A servo motor turns a robot arm on its base through one pair of spur gears and, after them, a reducer of 34.86 to 1. The motor rides on the arm and turns with it. This is the small gear, on the motor's shaft.
- Mating gear: 84 teeth, module 2.5, 20° pressure angle, hardened, 20 mm wide. Its axis is 135 mm from the motor's. Its teeth lie from 2 to 22 mm behind the shaft's end. Each is thinned by 0.12 mm at the pitch circle, for backlash.
- Motor shaft: 28 mm diameter, 50 mm long up to its shoulder, with an M8 thread in the end for a screw and a flat washer 38 mm across. Key 8 mm wide, standing 3 mm proud.
- Torque: 12.6 N m rated, 37.8 N m peak, both ways, at up to 3,360 rpm.
- Room round the shaft: 76 mm diameter, filled with grease.
- Little backlash, as the arm has to repeat within 0.15 mm. It reaches 1,980 mm from the axis on which it turns.
- Needed: 150 a year.

The centre distance settles the tooth count: 2 × 135 / 2.5 − 84 = 24. The tip diameter is then 65 mm, inside the 76 mm room.

At peak the teeth carry 37.8 / 0.030 = 1,260 N. Over 20 mm of width that is mild in bending, but the same 24 teeth meet the gear on every turn and reverse often, so wear decides. I take 16MnCr5, turned, hobbed and case hardened, with the bore ground afterwards to 28.02 mm.

The teeth are 24 mm wide and reach past the gear by 2.3 mm toward the shaft's end and 1.7 mm toward the motor, so an axial error never narrows the contact. Each tooth is 0.12 mm thinner at the pitch circle, for backlash. The gear's teeth are thinned as much, so the play there is 0.24 mm. Over the gear's pitch radius of 105 mm, the reducer and the arm's full reach, that comes to 0.24 / 105 / 33.86 × 1,980 = 0.13 mm; the ratio is one less here, as the motor turns with the arm. It is inside the 0.15 mm, but leaves only 0.02 mm for the reducer and the other joints unless each point is approached from the same side.

Behind the teeth a 48 mm hub runs to the shaft's shoulder, 50.3 mm in all. The pinion so stands 0.3 mm proud of the shaft's end, and the end screw's washer clamps it against the shoulder. At 50 mm, just the shaft's own length, the washer could seat on the shaft and leave the pinion loose, to knock on its key at each reversal. The broached keyway clears the key's top by 0.3 mm and leaves 9.6 mm of steel under the tooth roots.

The model, in build123d:

```python
"""Pinion."""

import math
from collections import namedtuple
from build123d import *

LEAD_IN = 0.5


def polar(r, angles):
    return [(r * math.cos(math.radians(a)), r * math.sin(math.radians(a))) for a in angles]


def evenly(count, first=0):
    return [first + 360 * k / count for k in range(count)]


class Round(float):
    """The radius of a rounded corner in a turned shape."""


MODULE = 2.5
PINION_TEETH = 24
BACKLASH = 0.12
S_MOTOR_Z = 331
PINION_Z, PINION_W, PINION_L = 272, 24, 50.3  # 0.3 longer than the shaft is to its shoulder, so that the end washer clamps it
Servo = namedtuple("Servo", "flange pilot bolt_r bolt_m body_r body_l cap_r cap_l shaft_r shaft_l key")
S_MOTOR = Servo(130, 55, 72.5, 8, 62, 195, 44, 48, 14, S_MOTOR_Z - PINION_Z, (8, 7, 36))


def chamfered(points):
    """The (radius, z) corners of a turned shape. A third number chamfers that corner; a Round gives the two ends of its arc."""
    corners = []
    for before, (r, z, *edge), after in zip(points[-1:] + points, points, points[1:] + points[:1]):
        corners += [(r + (p[0] - r) * edge[0] / math.dist(p[:2], (r, z)), z + (p[1] - z) * edge[0] / math.dist(p[:2], (r, z))) for p in (before, after)] if edge else [(r, z)]
    return corners


def half_section(points):
    with BuildSketch(Plane.XZ) as sketch:
        with BuildLine():
            Polyline(*chamfered([corner[:2] if isinstance(corner[-1], Round) else corner for corner in points]), close=True)
        make_face()
        for r, z, radius in (corner for corner in points if isinstance(corner[-1], Round)):
            fillet(vertices().sort_by_distance((r, z, 0))[0], radius)
    return sketch.sketch


def gear_outline(teeth):
    """An involute spur gear of 20 degrees, with a tooth on +x."""
    pitch = MODULE * teeth / 2
    base, root, tip = pitch * math.cos(math.radians(20)), pitch - 1.25 * MODULE, pitch + MODULE
    involute = lambda r: math.degrees(math.sqrt(max((r / base) ** 2 - 1, 0)) - math.acos(min(base / r, 1)))
    flank = [(r, 90 / teeth - math.degrees(BACKLASH / 2 / pitch) + involute(pitch) - involute(r)) for r in (root + (tip - root) * k / 5 for k in range(6))]
    with BuildSketch() as gear:
        with BuildLine():
            for middle in evenly(teeth):
                rising, falling = ([polar(r, [middle + side * half])[0] for r, half in flank] for side in (-1, 1))
                Spline(rising)
                RadiusArc(rising[-1], falling[-1], -tip)
                Spline(falling)
                RadiusArc(falling[0], polar(root, [middle + 360 / teeth - flank[0][1]])[0], -root)
        make_face()
    return gear.sketch


PINION_TIP = MODULE * (PINION_TEETH / 2 + 1)
PINION_HUB = 24
PINION_PROFILE = [(S_MOTOR.shaft_r + 0.01, 0, LEAD_IN), (S_MOTOR.shaft_r + 0.01, PINION_L, LEAD_IN), (PINION_HUB, PINION_L, 1), (PINION_HUB, PINION_W), (PINION_TIP, PINION_W, LEAD_IN), (PINION_TIP, 0, LEAD_IN)]
KEYWAY_TO = S_MOTOR.shaft_r + 3.3

with BuildPart() as pinion:
    revolve(half_section(PINION_PROFILE), Axis.Z)
    extrude(gear_outline(PINION_TEETH), PINION_L, mode=Mode.INTERSECT)
    Box(KEYWAY_TO, S_MOTOR.key[0], PINION_L, align=(Align.MIN, Align.CENTER, Align.MIN), mode=Mode.SUBTRACT)

result = pinion.part
```
